Background: the roll axis of a painting robot's wrist is turned by a gear on its hollow hub. Distances run rearward from the shoulder on that hub.

- The gear sits on a 50 mm journal, from the shoulder to 33 mm. The journal may be cut for a key and a retaining ring.
- The first 10 mm lie inside a fixed 68 mm bore.
- The driving pinion has 22 teeth of module 1.5 and 20°, from 13 to 29 mm, on an axis 54 mm away.
- Another wheel, 78 mm across and turning separately, begins at 36 mm.
- The gear carries 72 N m, 144 N m at the peak, in both directions. Play adds to the gun's error.
- It works in grease and cannot be reached without opening the wrist.
- Yearly need: 300.

At 54 mm from a 22-tooth pinion, the wheel has 50 teeth. They are 14 mm wide, from 14 to 28 mm, so the pinion overlaps them by 1 mm at each end and 8 mm stay free to the next wheel.

Fourteen millimetres are too short for the key. A hub therefore runs forward to the shoulder and makes the bore 28 mm long. It takes an 8 x 20 mm key, which bears 72 / 0.025 = 2.9 kN on 36 mm², or 80 MPa. The hub is 64 mm across: it turns 2 mm clear of the fixed bore and keeps 3.7 mm over the keyway. Behind the wheel, 5 mm of journal are left for a retaining ring.

The wheel is turned and broached, and its teeth are hobbed with stock left for grinding. 16MnCr5 is case-hardened and ground, since a worn gear means opening the wrist. The ground teeth are 0.03 mm thinner than half the pitch, for play.

The model, in build123d:

```python
"""J4 wheel, the gear of the wrist's roll axis. z points forward, and the shoulder on the hub is at z = -162."""

import math
from typing import NamedTuple
from build123d import *

PRESS = 0.03  # between a shaft and the keyed hub that is pressed on it
LEAD = 0.5  # lead-in chamfer
KEYWAY = {5: (5, 3, 2.3), 6: (6, 3.5, 2.8), 8: (7, 4, 3.3)}  # DIN 6885 width: height, in shaft, in hub
SHIM_T = 1


def unit(angle):
    return math.cos(math.radians(angle)), math.sin(math.radians(angle))


def polar(r, angle):
    return r * unit(angle)[0], r * unit(angle)[1]


def corners(x, y, centre=(0, 0)):
    return [(centre[0] + i * x, centre[1] + j * y) for i, j in ((1, 1), (-1, 1), (-1, -1), (1, -1))]


class Motor(NamedTuple):
    frame: float
    pilot: float
    circle: float
    screw: int
    shaft: float
    reach: float
    key: int
    length: float
    flange: float
    plug: float


J1_MOTOR = Motor(130, 110, 145, 8, 22, 43, 6, 205, 12, 26)
J3_MOTOR = Motor(80, 70, 90, 6, 19, 35, 6, 165, 8, 18)
J1_GEARS, J3_GEARS, WRIST_GEARS = (2, 88, 22), (1.5, 96, 24), (1.5, 50, 22)  # module, wheel, pinion
BACKLASH = 0.06
WRIST_BACKLASH = 0.03
B6806 = (30, 42, 7)
B6003 = (17, 35, 10)
B3902 = (15, 28, 10)  # two rows, 3.4 kN static: it bears a wrist pinion's peak force, and is slim enough to go in past the wheels
DECK_Z = 359
J1_TEETH = (318, 336)
HEAD_DECK = 84
J3_TEETH = (48, 63)
GEARS_FRONT = -172
SLOT = 22
GEARS_REAR = GEARS_FRONT - 3 * SLOT
BEARING_PLATE = (GEARS_REAR - 16, GEARS_REAR - 1)
HUB_END = -195
CUT = Mode.SUBTRACT


def outline(points, inset=0):
    """A sketch through corners (x, y) or (x, y, radius), given anticlockwise; inset moves every side in."""
    spots = [Vector(p[0], p[1]) for p in points]
    ways = [(b - a).normalized() for a, b in zip(spots, spots[1:] + spots[:1])]
    turns = []
    for k, p in enumerate(points):
        a, b = ways[k - 1], ways[k]
        corner = spots[k] + Vector(-a.Y - b.Y, a.X + b.X) * (inset / (1 + a.dot(b)))
        r = max(p[2] - math.copysign(1, a.cross(b).Z) * inset, 1) if len(p) > 2 else 0
        half = math.radians(a.get_angle(b)) / 2
        middle = corner + (b - a).normalized() * (r / math.cos(half) - r) if r else corner
        turns.append((corner - a * r * math.tan(half), middle, corner + b * r * math.tan(half)))
    edges = []
    for (start, middle, end), after in zip(turns, turns[1:] + turns[:1]):
        if (end - start).length > 1e-6:
            edges.append(Edge.make_three_point_arc(start, middle, end))
        if (after[0] - end).length > 1e-6:
            edges.append(Edge.make_line(end, after[0]))
    return Face(Wire(edges))


def oblong(width, height, r=0, centre=(0, 0), inset=0):
    return outline([(*p, r) if r else p for p in corners(width / 2, height / 2, centre)], inset)


def disc(d, centre=(0, 0)):
    return Face(Wire.make_circle(d / 2, Plane((*centre, 0))))


def pad(sketch, z0, z1, at=Plane.XY, mode=Mode.ADD):
    extrude(at.offset(z0) * sketch, amount=z1 - z0, dir=at.z_dir, mode=mode)


def turn(profile, at=Plane.XY, mode=Mode.ADD):
    """A revolve of (radius, z) about the plane's z."""
    section = Face(Wire.make_polygon([at.from_local_coords((r, 0, z)) for r, z in profile]))
    revolve(section, Axis(at.origin, at.z_dir), mode=mode)


def broken(profile, size=LEAD):
    """A turned profile, anticlockwise, with its square outside corners chamfered."""
    out = []
    for a, b, c in zip(profile[-1:] + profile[:-1], profile, profile[1:] + profile[:1]):
        before, after = Vector(b[0] - a[0], b[1] - a[1]), Vector(c[0] - b[0], c[1] - b[1])
        square = abs(before.dot(after)) < 1e-6 and before.cross(after).Z > 0
        if square and b[0] > 0 and min(before.length, after.length) > 2.5 * size:
            out += [(p.X, p.Y) for p in (Vector(*b) - before.normalized() * size, Vector(*b) + after.normalized() * size)]
        else:
            out.append(b)
    return out


def steps(*rows):
    """The corners of a stepped shaft or bore from (diameter, from, to)."""
    return [(d / 2, z) for d, z0, z1 in rows for z in (z0, z1)]


def bush(outside, inside=None):
    """The profile between two runs of steps, both given with z rising."""
    outer = steps(*outside)
    return outer + (steps(*inside)[::-1] if inside else [(0, outer[-1][1]), (0, outer[0][1])])


def keyway(bore, width, z0, z1, count=1):
    to = bore / 2 + KEYWAY[width][2]
    pad(oblong(count * to, width, centre=(to - count * to / 2, 0)), z0, z1, mode=CUT)


def flank(module, teeth, count, backlash):
    """(radius, half angle) along an involute tooth, from root to tip."""
    pitch = module * teeth / 2
    base, root, tip = pitch * unit(20)[0], pitch - 1.25 * module, pitch + module

    def involute(r):
        angle = math.acos(min(base / r, 1))
        return math.tan(angle) - angle

    half, low = (math.pi * module / 2 - backlash) / (2 * pitch) + involute(pitch), max(base, root)
    radii = [root] * (root < base) + [low + (tip - low) * k / (count - 1) for k in range(count)]
    return [(r, math.degrees(half - involute(r))) for r in radii]


def spur_sketch(module, teeth, backlash=BACKLASH):
    side, edges = flank(module, teeth, 3, backlash), []
    for k in range(teeth):
        rise, fall = ([Vector(*polar(r, 360 * k / teeth + way * a)) for r, a in side] for way in (-1, 1))
        for run in (rise, fall):
            edges += [Edge.make_line(a, b) for a, b in zip(run[:-3], run[1:])] + [Edge.make_three_point_arc(*run[-3:])]
        edges += [Edge.make_line(rise[-1], fall[-1]), Edge.make_line(fall[0], rise[0].rotate(Axis.Z, 360 / teeth))]
    return Face(Wire(edges))


CORE_END = BEARING_PLATE[0] - 4
HOLLOW_D = B6806[0]
CORE_TAIL = B6003[0]
PINION_BORE = B3902[0]
WHEELS = [(GEARS_FRONT - 18, GEARS_FRONT + 10), (HUB_END - 18, HUB_END), (CORE_END + B6003[2] + SHIM_T, GEARS_REAR + 20)]  # J4, J6, J5 over their hubs


class Gear(NamedTuple):
    module: float
    teeth: int
    face: tuple  # of the teeth, from and to
    hub: float
    ends: tuple
    bore: float
    key: int
    backlash: float = BACKLASH
    keys: int = 1

    def blank(self, rim=0):
        tip = self.module * (self.teeth + 2) + rim
        rows = [(self.hub, self.ends[0], self.face[0]), (tip, *self.face), (self.hub, self.face[1], self.ends[1])]
        return bush([row for row in rows if row[2] > row[1]], [(self.bore, *self.ends)])


def wrist_wheel(slot, hub, bore, key, keys=1):
    middle = GEARS_FRONT - SLOT * (slot + 0.5)
    return Gear(*WRIST_GEARS[:2], (middle - 7, middle + 7), hub, WHEELS[slot], bore, key, WRIST_BACKLASH, keys)


GEARS = {
    "J1 pinion": Gear(J1_GEARS[0], J1_GEARS[2], (DECK_Z - J1_TEETH[1] - 2, DECK_Z - J1_TEETH[0] + 2), 36, (6, J1_MOTOR.reach), J1_MOTOR.shaft, J1_MOTOR.key),
    "J3 pinion": Gear(J3_GEARS[0], J3_GEARS[2], (HEAD_DECK - J3_TEETH[1] - 2, J3_MOTOR.reach), 30, (6, J3_MOTOR.reach), J3_MOTOR.shaft, J3_MOTOR.key),
    "Wrist pinion": Gear(WRIST_GEARS[0], WRIST_GEARS[2], (3, SLOT - 3), 22.5, (0, SLOT), PINION_BORE, 5, WRIST_BACKLASH, 2),
    "J4 wheel": wrist_wheel(0, 64, 50, 8),
    "J6 wheel": wrist_wheel(1, 37, HOLLOW_D, 5),
    "J5 wheel": wrist_wheel(2, 28, CORE_TAIL - PRESS, 5, 2),
}
name = "J4 wheel"

gear = GEARS[name]
with BuildPart() as piece:
    turn(broken(gear.blank(), 0.3))
    pad(disc(gear.module * (gear.teeth + 4)) - spur_sketch(gear.module, gear.teeth, gear.backlash), *gear.face, mode=CUT)
    keyway(gear.bore, gear.key, *gear.ends, gear.keys)

result = piece.part
```
